We need a support for the foot of a bellows that stands on a palletizer's lift carriage and folds as the carriage rises.

Take the carriage's top edge and front face as datum. The bellows' end frame lies level with the top edge. It reaches 32 mm out from the face and has M4 threads 23 mm out, at −150, 0 and 150 mm from the middle, which are screwed from below. The carriage offers two M6 threads at ±168 mm, 30 mm below the edge. Another plate covers the face from 46 mm down.

Bellows and frame weigh 2 kg, about 55 N when the lift accelerates. Side covers limit the width to 384 mm. The air is dusty. Make it for 150 robots a year.

A plain angle does the job: one leg lies under the frame, the other hangs on the carriage's face. It is laser-cut and bent from 2 mm DC01, with one bend and no welding.

The flat leg is 32 mm deep, flush with the frame's outside, and its top is level with the carriage's edge, so the frame rests on both without a step. Three 4.5 mm holes take the frame's screws from below. The upright leg is 44 mm high, which takes in the M6 screws at 30 mm and ends 2 mm above the plate below.

At 380 mm the bracket supports nearly the whole front of the frame. The load is small: 55 N at 23 mm gives 55 × 23 / (380 × 2² / 6) = 5 MPa at the bend.

The part in FreeCAD (millimetres):

```python
"""Upper bracket. The origin is the middle of the carriage's top edge, on its front face; X points out from the face, Y down and Z along the edge."""

import math

import FreeCAD as App
import Part
from FreeCAD import Vector


def row(pitch, count):
    """Even steps about 0."""
    return [(k - (count - 1) / 2) * pitch for k in range(count)]


CLEAR = {4: 4.5, 5: 5.5, 6: 6.6, 8: 9, 10: 11, 12: 13.5}
COLUMN_W = 370
FACE = COLUMN_W / 2
BELLOWS_FRONT = 294
BELLOWS_SCREWS_X = (-150, 0, 150)
BELLOWS_LINE = BELLOWS_FRONT - 9
RAIL_PAD = dict(seat=10)
BLOCK = dict(h=48)
CARRIAGE_T = 19
CARRIAGE_BACK = FACE + RAIL_PAD["seat"] + BLOCK["h"]
CARRIAGE_FACE = CARRIAGE_BACK + CARRIAGE_T
UPPER_BRACKET = dict(a=BELLOWS_FRONT - CARRIAGE_FACE, b=44, t=2, r=2, length=380, at=30, screws=row(336, 2))


def bent(a, b, t, r, z):
    """The section of a bent angle at height z: leg a along X, leg b along Y."""
    c = r + t  # centre of the bend, in x and y

    def bend(radius):
        m = c - radius * math.sqrt(0.5)
        return Vector(c - radius, c, z), Vector(m, m, z), Vector(c, c - radius, z)

    outer, inner = bend(r + t), bend(r)
    end_b, end_b_in = Vector(0, b, z), Vector(t, b, z)
    end_a, end_a_in = Vector(a, 0, z), Vector(a, t, z)
    edges = [
        Part.LineSegment(end_b, outer[0]).toShape(),
        Part.Arc(outer[0], outer[1], outer[2]).toShape(),
        Part.LineSegment(outer[2], end_a).toShape(),
        Part.LineSegment(end_a, end_a_in).toShape(),
        Part.LineSegment(end_a_in, inner[2]).toShape(),
        Part.Arc(inner[2], inner[1], inner[0]).toShape(),
        Part.LineSegment(inner[0], end_b_in).toShape(),
        Part.LineSegment(end_b_in, end_b).toShape(),
    ]
    return Part.Face(Part.Wire(edges))


def holes(points, direction, d, depth):
    """Holes from points on a face, into it along direction."""
    return [Part.makeCylinder(d / 2, depth, p, direction) for p in points]


s = UPPER_BRACKET
bracket = bent(s["a"], s["b"], s["t"], s["r"], -s["length"] / 2).extrude(Vector(0, 0, s["length"]))
leg_a = holes([Vector(BELLOWS_LINE - CARRIAGE_FACE, 0, z) for z in BELLOWS_SCREWS_X], Vector(0, 1, 0), CLEAR[4], s["t"])
leg_b = holes([Vector(0, s["at"], z) for z in s["screws"]], Vector(1, 0, 0), CLEAR[6], s["t"])

result = bracket.cut(leg_a + leg_b)
Part.show(result)
```
